Under the alternator of a generator set lies a cross bearer, a steel channel open downward, 124 mm wide outside, 50 deep and 8 thick. This part closes it from below, to stiffen it between its rubber mounts. From the bearer's middle, the alternator's feet are bolted on at 296 to each side, and a socket must reach their M20 nuts, 30 across flats, inside the channel; the mounts push up at 605, and the channel's legs lose depth from 513 outward. A mount carries 3.4 kN at rest. A short circuit adds an estimated 22 kN m, shared by two mounts a side 1,210 apart: 22 / 1.21 / 2 + 3.4 = 12.5 kN. With two bearers a set, 400 are needed a year, for indoor use.

At the foot's bolt the bearer is bent by 12.5 kN × 309 mm = 3.9 kN m. The open channel, with its bolt hole, has a section modulus of about 9,600 mm³ at its lower edge. That means 400 MPa, and the legs would yield.

A 5 mm plate between the legs' lower edges makes a box of it. Even where the plate has its own hole, the modulus rises to about 20,200 mm³ and the stress falls to 190 MPa, which S235 holds. It is welded in along both legs, so it is 108 wide, the channel's full inside width.

Its length of 1,010 ends it at 505 from the middle, 8 before the legs begin to lose depth. Two holes of 48, at 296 to each side, let a socket through to the nuts and leave 30 of plate on either side. All of it is one flat laser-cut blank.

The part in FreeCAD (millimetres):

```python
"""Bearer tie."""

import FreeCAD as App
import Part
from FreeCAD import Vector

NEAR, FAR = -1, 1
SIDES = (NEAR, FAR)
BEARER_W = 124
BEARER_T = 8
BEARER_TIE_Y, BEARER_TIE_T, BEARER_TIE_HOLE = 505, 5, 48  # a plate closes the channel between the mounts; a socket passes it to each foot's nut
FOOT_BOLT_Y = 296

half = BEARER_W / 2 - BEARER_T

plate = Part.makeBox(2 * half, 2 * BEARER_TIE_Y, BEARER_TIE_T, Vector(-half, -BEARER_TIE_Y, 0))
holes = [Part.makeCylinder(BEARER_TIE_HOLE / 2, BEARER_TIE_T + 2, Vector(0, side * FOOT_BOLT_Y, -1)) for side in SIDES]

result = plate.cut(holes)
Part.show(result)
```
